An exoskeleton's sandal needs something over the forefoot to keep the foot on the sole while the leg swings. The sandal and its metal upright weigh about 0.6 kg; allow three times that for the swing, about 18 N.

Datum: the top of the foot bed. The sole is about 118 mm wide at this place. The foot bed is 3 mm thick, and beneath it lies a 2 mm rubber layer that may be cut away locally. Anything anchored there is glued to the layer below and sewn to the foot bed. Leave room for a bare or socked forefoot up to 100 mm wide and 30 mm high at its middle. No hard edges or fasteners may touch the foot. Right foot only, indoors; two a year.

Leather bends with the foot and can be sewn, so I use one 2 mm band, 35 mm wide. Its section is 70 mm², and 18 N hardly loads it.

The 2 mm thickness also suits the anchoring. Each end folds inward under the foot bed and fills the 2 mm layer there without a lump. The flap reaches 22 mm in from the band's inner face, which gives room for glue and stitching and needs no rivet near the foot.

The inner faces stand 106 mm apart, so a 100 mm forefoot fits, and at the middle of the band's width the outer faces lie about 4 mm inside the sole's edges. The crown is a wide arc of 82 mm radius, joined to the sides by 20 mm bends, and leaves about 35 mm over the middle of the foot bed: 29 mm at the band's front edge and 42 mm at its rear, as the foot slopes.

The band leans 22° forward, so the flaps fold along slanted lines. It is laser cut flat, folded and set over a last.

The model, in CadQuery:

```python
"""Toe strap, in the leaning band's own frame.

x runs up the band, y across the foot from the big toe's side, and z forward along the band's width, from its middle.
The origin is in line with the inner face on the big toe's side, 20 mm below the top of the foot bed.
"""

import math
import cadquery as cq

STIRRUP_T = 5
OUTSOLE_T = 4
MIDSOLE_T = 5
FILLER_Z = OUTSOLE_T + MIDSOLE_T
INSOLE_Z = FILLER_Z + STIRRUP_T
LEATHER = 2
FLAP_PATH = [(20, 0), (LEATHER, 90)]  # each strap's end is folded in under the insole, glued and sewn
FLAP_REACH, FOLD_TOP = FLAP_PATH[0][0] + LEATHER, INSOLE_Z + LEATHER
TOE_AT, TOE_W, TOE_TILT = (68, -134), 35, 22
TOE_PATH = [(30, 0), (20, 60), (2.5, 0), (82, 60), (2.5, 0), (20, 60), (30, 0)]  # (length, 0) or (inside radius, angle)


def sin(degrees):
    return math.sin(math.radians(degrees))


def cos(degrees):
    return math.cos(math.radians(degrees))


def polar(r, angle, centre=(0, 0)):
    return centre[0] + r * cos(angle), centre[1] + r * sin(angle)


def walk(path):
    """Points and headings along the inside of a strip that starts along +x and bends to the left."""
    point, angle, steps = (0, 0), 0, []
    for size, turn in path:
        centre = polar(size, angle + 90, point)
        end = polar(size, angle + turn - 90, centre) if turn else polar(size, angle, point)
        steps.append((point, angle, end, angle + turn, size if turn else 0))
        point, angle = end, angle + turn
    return steps


def strip_section(plane, path, t):
    """The section of a bent strip of thickness t; its inside follows the path."""
    steps = walk(path)
    section = cq.Workplane(plane).moveTo(*steps[0][0])
    for start, a, end, b, r in steps:
        if r:
            section = section.threePointArc(polar(r, (a + b) / 2 - 90, polar(r, a + 90, start)), end)
        else:
            section = section.lineTo(*end)
    section = section.lineTo(*polar(t, steps[-1][3] - 90, steps[-1][2]))
    for start, a, end, b, r in reversed(steps):
        p = polar(t, a - 90, start)
        if r:
            section = section.threePointArc(polar(r + t, (a + b) / 2 - 90, polar(r, a + 90, start)), p)
        else:
            section = section.lineTo(*p)
    return section.close()


TOE_SPAN = walk(TOE_PATH)[-1][2][1]
TOE_LEG = 17  # from the midsole's level to the start of the first bend
TOE_PLACE = cq.Location((*TOE_AT, FILLER_Z), (1, 0, 0), TOE_TILT) * cq.Location(
    cq.Plane(origin=(TOE_SPAN / 2, 0, TOE_LEG - TOE_PATH[0][0]), xDir=(0, 0, 1), normal=(0, -1, 0))
)
TOE_FOLD_Y, TOE_FLAP_W = TOE_AT[1] - (FOLD_TOP - FILLER_Z) * sin(TOE_TILT) / cos(TOE_TILT), TOE_W / cos(TOE_TILT)
STRAP_ENDS = [(TOE_AT[0] + s * TOE_SPAN / 2, s) for s in (-1, 1)]  # inner face of each, and the side on which it stands
FLAPS = [
    cq.Location(cq.Plane(origin=(x - s * FLAP_REACH, TOE_FOLD_Y, INSOLE_Z), xDir=(s, 0, 0), normal=(0, -s, 0)))
    for x, s in STRAP_ENDS
]

# the strap above its folds
above_folds = cq.Workplane(cq.Plane(TOE_PLACE.inverse * cq.Location((*TOE_AT, FOLD_TOP)))).box(
    300, 300, 300, centered=(True, True, False)
)
strap = strip_section(cq.Plane.XY(), TOE_PATH, LEATHER).extrude(TOE_W / 2, both=True).intersect(above_folds)

for place in FLAPS:
    flap = strip_section(cq.Plane(TOE_PLACE.inverse * place), FLAP_PATH, LEATHER).extrude(TOE_FLAP_W / 2, both=True)
    strap = strap.union(flap)

result = strap
```
